Design the holder for an end-stop buffer at a robot arm's shoulder.

- It screws into an M6 thread, 12 mm deep, in a cast lug. The lug's face is flat for 8 mm outward of the thread, then rounded.
- It holds a glued polyurethane buffer, 16 mm in diameter and 18 mm long, whose tip must stand 20 mm from the lug's face. The buffer may be squeezed by 6 mm at most.
- A steel block then has to land on metal. Its flat ends 10 mm inward of the buffer's axis, and at first touch is parallel to the lug's face, but for the lug's 1° of draft.
- The axis lies 138 mm from the joint. The drive's peak of 2,500 N m must be held; at the reducer's limit of 5,000 N m the holder must already have given way.
- The arm's hub turns past, 18 mm inward of the buffer's axis.
- Renewed from outside after a crash. Coolant splash.
- 600 a year.

The holder has to carry 2,500 / 0.138 = 18.1 kN and crush before 36 kN. That window sets material and wall together. A ring of 23 mm outside and 19.5 mm inside has 117 mm²: in 6061-T6, at 240 MPa, it yields at 28 kN. In C45, at 305 MPa or more, it would hold about 36 kN or more, and the reducer could take the crash.

The cup is 15 mm high on a 2 mm floor, so the buffer stands 5 mm proud and the block lands after 5 mm. A 16 mm recess, 2 mm deep, centres it. Squeezed to 13 mm, the buffer has 11 mm left of the 16 mm above the recess, and swells there to about 19.3 mm. Its belly may touch the bore, but it fills only 98% of the cup's room, so the block still lands.

Cup and M6 stud are turned in one piece, with a 4.6 mm relief so that the cup seats flat. The rim overhangs the edges of lug and block, so the true stress at peak torque is above 155 MPa and needs a test.

On a cup square to the lug's cast face, the block wouldn't land flat. It turns by 2.1° about the joint as it squeezes the buffer by 5 mm, and would meet the rim's outer edge with the inner edge still 0.8 mm clear. At 155 MPa the cup shortens by only about 0.03 mm, so the outer edge would bear alone and yield before peak torque. The slope can't be cut into the rim, as a screwed-in cup may stop at any angle, so it is asked of the lug's designer:

- The lug is cast 3 mm thicker under the cup, and its seat milled back by those 3 mm at the thread, so that the buffer's tip still stands 20 mm out.
- The seat is parallel to the block's face as it lands: free of the draft, and leaning by 2.1°, deeper on the side away from the joint.
- The thread is tapped square to that seat and 12 mm deep from it, or the cup would stand on one edge of its floor.

The cup's rim is square to its stud, so on that seat the whole ring shares the load. The lug as it stands lacks that seat, and on it the cup doesn't hold the peak torque undamaged, so the lug must be changed before the cup is made. Milling and the block's fit in the arm may still leave some 0.1 mm across the rim. The edge that lands first then yields by less than that and beds in, and the test has to cover this too.

CAD program (CadQuery, mm):

```python
"""J2 buffer cup."""

import cadquery as cq

BUFFER = (16, 18)
BUFFER_STUD = (6, 10)
STUD_RELIEF = (4.6, 3)
CUP, CUP_HIGH, CUP_FLOOR, CUP_BORES = 23, 15, 2, {"J2": 19.5, "J3": 21}

axis = "J2"

stud = (
    cq.Workplane("XY", origin=(0, 0, -BUFFER_STUD[1]))
    .circle(BUFFER_STUD[0] / 2)
    .extrude(BUFFER_STUD[1] - STUD_RELIEF[1])
    .faces("<Z")
    .chamfer(0.7)
    .faces(">Z")
    .workplane()
    .circle(STUD_RELIEF[0] / 2)
    .extrude(STUD_RELIEF[1])
)

# The rim is square to the stud: the lug's seat must be milled to lean by 2.1°, or the block won't land flat
cup = (
    cq.Workplane("XY")
    .circle(CUP / 2)
    .extrude(CUP_HIGH)
    .faces(">Z")
    .workplane()
    .cboreHole(BUFFER[0], CUP_BORES[axis], CUP_HIGH - 2 * CUP_FLOOR, CUP_HIGH - CUP_FLOOR)
    .union(stud)
)

result = cup
```
